- Joins four guide blocks to the nut block of a camera lift inside a column.
- Datum: the lift's middle plane, and the lower guide blocks' centres as height 0.
- Guide blocks: centres 50 mm left and right, at heights 0 and 108. Each has M4 threads, 5 deep, on a 26 x 26 mm square.
- Nut block, on the opposite face: 20 mm wide from height -26 to 92, and 40 mm wide from there to 120. M8 threads on the middle plane at -6, 20 and 46; M6 threads 11 mm left and right at 106.
- A sensor flag on the blocks' side: 3.4 mm holes 12 mm right, at 117 and 133.
- End buffers, 20 across, meet it on the middle plane: at height -32 at the lower stop, 141 at the upper.
- The column's bosses stand 69 mm left and right.
- Loads: 123 N m about the vertical, 60 N m in the plane of the guides, 170 N down.
- Sheltered; 40 a year.

The two buffers set the height: 141 + 32 = 173 mm, so the plate's own edges are the stops. The bosses set the width, 136 mm with 1 mm free on each side.

The twist about the vertical is the hard case, as it bends the plate across its thickness. Over 100 mm between the rails it makes 1.23 kN a side, 40 mm out from the nut block's edge: 49 N m. A 10 mm plate takes it with about 18 MPa, and its thick edge meets the buffers squarely. I mill it from 6061 in two set-ups, so both faces are flat and parallel for the guides.

Sixteen M4 screws hold the blocks. Their heads sit 4.5 mm deep, which leaves 5.5 mm under them, so an M4 × 10 enters 4.5 mm of the 5 mm thread. Plain holes take the M8 and M6 screws from the blocks' side, and two M3 threads hold the flag.

CAD program (build123d, mm):

```python
"""Carriage plate.

Origin: on the middle plane, at the height of the plate's lower edge, so z = 32 is the brief's height 0.
The nut block's face is at y = 69, the guide blocks' at y = 79; x runs right, seen from the nut block's side.
"""

from build123d import *

PX = (1, 0, 0)
PY = (0, 1, 0)
NY = (0, -1, 0)
CLEAR = {2: 2.4, 3: 3.4, 4: 4.5, 5: 5.5, 6: 6.6, 8: 9, 12: 13.5, 16: 17.5}
SINK = {3: 6.5, 4: 8, 5: 9.5, 6: 11, 8: 14}  # counterbores for ISO 4762


def grid(us, vs):
    return [(u, v) for u in us for v in vs]


def pair(u, about=0):
    return (about - u, about + u)


guide_x = 50
carriage_z, carriage_h, carriage_half, carriage_y, carriage_t = 646, 173, 68, 69, 10
runner_ats, runner_holes = grid(pair(guide_x), (678, 786)), grid(pair(13), pair(13))
spine_screws, nut_block_screws = grid((0,), (672, 698, 724)), grid(pair(11), (784,))
flag_z = 803
flag_screws = grid((12,), pair(8))


def on(way, level, points, about=(0, 0)):
    """Places on the plane at that level whose outward normal is way; the points are the other two coordinates."""
    k = [abs(v) for v in way].index(1)
    spots = [[u + about[0], v + about[1]] for u, v in points]
    return [Location(Plane(tuple(p[:k] + [level] + p[k:]), x_dir=PY if k == 0 else PX, z_dir=way)) for p in spots]


def pad(places, width, height, radius, amount, mode=Mode.ADD):
    """A rounded rectangle raised from each place; a negative amount goes into the work."""
    for place in places:
        with BuildSketch(Plane(place), mode=Mode.PRIVATE) as shape:
            if 2 * radius >= min(width, height):
                SlotOverall(max(width, height), min(width, height), rotation=90 * (height > width))
            else:
                RectangleRounded(width, height, radius)
        extrude(shape.sketch, amount, dir=Plane(place).z_dir, mode=mode)


def holes(places, d, depth):
    with Locations(*places):
        Cylinder(d / 2, depth, align=(Align.CENTER, Align.CENTER, Align.MAX), mode=Mode.SUBTRACT)


def counterbores(places, m, sunk, depth):
    holes(places, CLEAR[m], depth)
    holes(places, SINK[m], sunk)


def ears(units):
    return [(x + u, y + v) for (x, y), points in units for u, v in points]


low = (0, -carriage_z)

back = carriage_y + carriage_t
with BuildPart() as plate:
    pad(on(NY, carriage_y, [(0, carriage_h / 2)]), 2 * carriage_half, carriage_h, 3, -carriage_t)
    counterbores(on(NY, carriage_y, ears([(at, runner_holes) for at in runner_ats]), low), 4, 4.5, carriage_t)
    holes(on(PY, back, spine_screws, low), CLEAR[8], carriage_t)
    holes(on(PY, back, nut_block_screws, low), CLEAR[6], carriage_t)
    holes(on(PY, back, flag_screws, (0, flag_z - carriage_z)), 3, carriage_t)

result = plate.part
```
